Cover the drives on top of a robot's forearm. The frame's rim is the datum: it runs from 78 mm behind the elbow's axis to 421.5 mm in front and is 134 mm wide. Six posts end 15 mm above it, at 88, 194 and 306 mm in front of the axis and 54, 55 and 49.5 mm to each side, with M5 screws coming up through them. A lip 3 mm high, 3.7 mm in from the rim's edge, centres the hood. Cables loop up to 82 mm. Three things rise through the roof: the tool shaft at 350 mm with a 44 mm collar that comes down to 78 mm, a 15.5 mm square rack at 280 mm, 16 mm to the right, and an air cylinder with 31.5 mm caps at 270 mm, 22 mm to the left. The hood must lift off over all of them. A 104 x 52 mm user panel sits on top, centred at 79 mm, on three M3 screws: one at 33 mm on the middle line, two at 125 mm and 19 mm to each side. Its connectors hang through the roof between 47 and 118 mm, up to 16 mm to each side. The motors inside get warm. 1,000 a year in dry halls.

Lifting off over standing parts fixes the three roof holes: 47.5 mm round for the collar, 19 mm square for the rack and 33 mm for the cylinder's caps. All three look straight up, as the mould opens.

ABS with a 3 mm wall makes a light, stiff shell half a metre long. The roof is highest at the tail, 98 mm above the rim, where the cables loop, and falls toward the nose. A shallow dish round the tool shaft keeps the roof below the collar at its lowest, and a low oval boss surrounds rack and cylinder.

Six cored bosses stand on the frame's posts and hold M5 inserts, so their screws come from below and do not show from above. The user panel has a flat seat with three M3 inserts, round a 78 x 40 mm opening for its connectors. Eight rows of slits, 1.4 mm high, let the motors' heat out through one side; they need a side core, so the other side stays closed.

The model, in build123d:

```python
"""Hood. Heights are above the floor, and the frame's rim is at z = 555. x runs forward from the elbow's axis, y to the left."""

import math
from functools import cache
from build123d import *

OUTER = 350
SEAM = 0.5
HOOD_Z = 555
POST_Z = 570
BOW_X, WIDE_X, NOSE_FULL, TAIL_FULL = OUTER - 5, 200, 0.62, 0.74  # where the nose and the widest part begin, and how square the ends are
SEAM_PLAN = (421.5, 78, 61.5, 67)
HOOD_ROWS = [(0, SEAM_PLAN, 1, 0.3), (0.5, (420.5, 74.5, 60.8, 65), 1, 0.1), (1, (409.5, 65.5, 57.2, 60), 0.95, 0.55), (1.7, (392, 45, 42, 43), 0.6, 0.9), (2.15, (372, 21, 22, 23), 0.4, 1)]
ROOF_R, ROOF_X, ROOF_Z, HOOD_WALL = 3700, -60, 653, 3
HOOD_POSTS = [(x, side * y) for x, y in ((88, 54), (194, 55), (306, 49.5)) for side in (1, -1)]
VENT_X, VENT_Z, VENT_W, VENT_PITCH, VENT_ENDS = 66, 596, 1.4, 3, (233, 217, 196, 175, 152, 127, 100, 72)  # slits in the hood's side by the rack, the lowest first
VENT_BRIDGES = [(HOOD_POSTS[0][0], 13), (139, 3), (HOOD_POSTS[2][0], 13)]  # middle, width; the wide ones lie over the screws' bosses
MOUND_X, MOUND = 274, [(610, 2, 85, 50), (640, 5, 29, 38)]  # the oval boss round rack and cylinder: height, middle's y, half length, half width
USER_X = 79
USER_L = 104
USER_W = 52
USER_Z = 652.5
COLLAR_D = 44
RACK_X = 280
RACK_Y = -16
AIR_X = 270
AIR_Y = 22
INSERT_D = {3: 4, 5: 6}
DOWN = (0, 0, -1)
FORE = (1, 0, 0)


def rod(d, z0, z1, at=(0, 0), top=None):
    """An upright round, or a cone that is top across at z1."""
    base = Plane((at[0], at[1], z0))
    return Solid.make_cone(d / 2, top / 2, z1 - z0, base) if top else Solid.make_cylinder(d / 2, z1 - z0, base)


def pad(w, h, r, plane, length, taper=0):
    """A rounded rectangle drawn out from a plane."""
    with BuildPart() as part:
        with BuildSketch(plane):
            RectangleRounded(w, h, r)
        extrude(amount=length, taper=taper)
    return part.part


def section(profile):
    """The half section of a round piece, from (diameter, z) corners; a third number chamfers that corner."""
    with BuildSketch(Plane.XZ) as sketch:
        Polygon(*[(d / 2, z) for d, z in chamfered(profile)], align=None)
    return sketch.sketch


def chamfered(profile):
    corners = []
    for k, (d, z, *size) in enumerate(profile):
        for other in (profile[k - 1], profile[(k + 1) % len(profile)]) if size else ():
            share = size[0] / math.hypot((other[0] - d) / 2, other[1] - z)
            corners.append((d + (other[0] - d) * share, z + (other[1] - z) * share))
        corners += [] if size else [(d, z)]
    return corners


def turned(profile):
    with BuildPart() as part:
        revolve(section(profile), Axis.Z)
    return part.part


USER_BOLTS = [(33, 0), (125, 19), (125, -19)]


def plan_net(plan, height, inset=0.0):
    """The poles of eight cubic curves round the outer arm's plan. height gives z for x."""
    nose, tail, narrow, wide = (size - inset for size in plan)
    bow, flare, third = NOSE_FULL * (nose - BOW_X), (wide - narrow) / 2, (BOW_X - WIDE_X) / 3
    node = lambda x, y, dx=0.0, dy=0.0: Vector(x + dx, y + dy, height(x) + dx * (height(x + 0.5) - height(x - 0.5)))
    half = [[node(nose, 0), node(nose, 0, 0, NOSE_FULL * narrow), node(BOW_X, narrow, bow, -flare * bow / third), node(BOW_X, narrow)],
            [node(BOW_X, narrow), node(BOW_X, narrow, -third, flare), node(WIDE_X, wide, third), node(WIDE_X, wide)],
            [node(WIDE_X, wide), node(WIDE_X, wide, -WIDE_X / 3), node(0, wide, WIDE_X / 3), node(0, wide)],
            [node(0, wide), node(0, wide, -TAIL_FULL * tail), node(-tail, 0, 0, TAIL_FULL * wide), node(-tail, 0)]]
    return half + [[Vector(p.X, -p.Y, p.Z) for p in curve[::-1]] for curve in half[::-1]]


def between(net, other, share):
    return [[p + (q - p) * share for p, q in zip(a, b)] for a, b in zip(net, other)]


def skinned(*bands):
    """A solid whose sides are bands of patches, each band over two or three nets; the first and the last net are flat."""
    sides = [Face.make_bezier_surface([net[k] for net in band]) for band in bands for k in range(8)]
    ends = [Face(Wire([Edge.make_bezier(*curve) for curve in net])) for net in (bands[0][0], bands[-1][-1])]
    return Solid(Shell(sides + ends))


def roof(x):
    return ROOF_Z - ROOF_R + math.sqrt(ROOF_R ** 2 - (x - ROOF_X) ** 2)


def hood_height(x, share):
    """The crease runs close under the roof over the elbow, and falls away toward the nose and the tail."""
    crease = roof(x) - (15 + 18 * math.sin(math.pi / 2 * (x - 30) / 370) ** 2 + 6 * min(x / 70, 0) ** 2)
    low = HOOD_Z + SEAM
    return low + (crease - low) * share if share <= 1 else crease + (roof(x) - crease) * (share - 1)


@cache
def hood_shell(wall):
    """Side, rounded crease and sloping shoulder, trimmed by the roof."""
    seam, side, crease, shoulder, ridge = (plan_net(plan, lambda x, share=share, drop=drop: hood_height(x, share) - drop * wall, inset * wall) for share, plan, inset, drop in HOOD_ROWS)
    under, over = between(side, crease, 0.7), between(crease, shoulder, 0.4)
    with BuildPart() as part:
        add(skinned([seam, side, under], [under, crease, over], [over, shoulder, ridge], [ridge, plan_net(HOOD_ROWS[-1][1], lambda x: ROOF_Z + 20, HOOD_ROWS[-1][2] * wall)]))
        with BuildSketch(Plane.XZ):
            with BuildLine():
                arc = ThreePointArc(*[(x, roof(x) - wall) for x in (-100, 150, 440)])
                Polyline(arc @ 1, (440, 700), (-100, 700), arc @ 0)
            make_face()
        extrude(amount=100, both=True, mode=Mode.SUBTRACT)
    return part.part


def hood_mound(wall):
    with BuildPart() as part:
        for z, y, long, wide in MOUND:
            with BuildSketch(Plane((MOUND_X, y, z - wall))):
                Ellipse(long - wall / 2, wide - wall)
        loft()
    return part.part


@cache
def hood_body(wall):
    with BuildPart() as part:
        add(hood_shell(wall))
        add(hood_mound(wall))
        add(pad(USER_L + 4 - 2 * wall, USER_W + 4 - 2 * wall, 7 - wall, Plane((USER_X, 0, USER_Z - wall), z_dir=DOWN, x_dir=FORE), 14, -12))  # seat of the user panel
        add(rod(COLLAR_D + 6 + wall, 624 - wall, 634 - wall, (OUTER, 0), COLLAR_D + 18 + wall), mode=Mode.SUBTRACT)  # dish round the quill
    return part.part


def vent_slits():
    with BuildPart() as part:
        with BuildSketch(Plane.XZ.offset(45)):
            for k, end in enumerate(VENT_ENDS):
                with Locations((VENT_X, VENT_Z + k * VENT_PITCH)):
                    Rectangle(end - VENT_X, VENT_W, align=(Align.MIN, Align.CENTER))
            for x, width in VENT_BRIDGES:
                with Locations((x, VENT_Z)):
                    Rectangle(width, 100, mode=Mode.SUBTRACT)
        extrude(amount=30)
    return part.part


@cache
def closed_hood():
    """It lifts off over the quill's collars, the rack and the cylinder."""
    with BuildPart() as part:
        add(hood_body(0))
        add(hood_body(HOOD_WALL), mode=Mode.SUBTRACT)
        add(Compound([rod(9.6, POST_Z, ROOF_Z, p, 11.2) for p in HOOD_POSTS]) & hood_shell(1.2))  # cored bosses for the inserts
        add([rod(7.4, USER_Z - 7, USER_Z - 1, p, 7.8) for p in USER_BOLTS])
        well = turned([(0, POST_Z), (INSERT_D[5], POST_Z), (INSERT_D[5], POST_Z + 9), (5.8, POST_Z + 9), (4, ROOF_Z), (0, ROOF_Z)])
        add(Compound([well.moved(Pos(p)) for p in HOOD_POSTS]) & hood_shell(HOOD_WALL + 0.2), mode=Mode.SUBTRACT)
        add([rod(INSERT_D[3], USER_Z - 8, USER_Z + 1, p) for p in USER_BOLTS], mode=Mode.SUBTRACT)
        add(pad(78, 40, 4, Plane((USER_X + 2, 0, USER_Z - 8)), 10), mode=Mode.SUBTRACT)
        add([rod(COLLAR_D + 3.5, 615, 630, (OUTER, 0)), rod(33, 620, 645, (AIR_X, AIR_Y)), pad(19, 19, 2, Plane((RACK_X, RACK_Y, 620)), 25)], mode=Mode.SUBTRACT)
    return part.part


with BuildPart() as part:
    add(closed_hood())
    add(vent_slits(), mode=Mode.SUBTRACT)

result = part.part
```
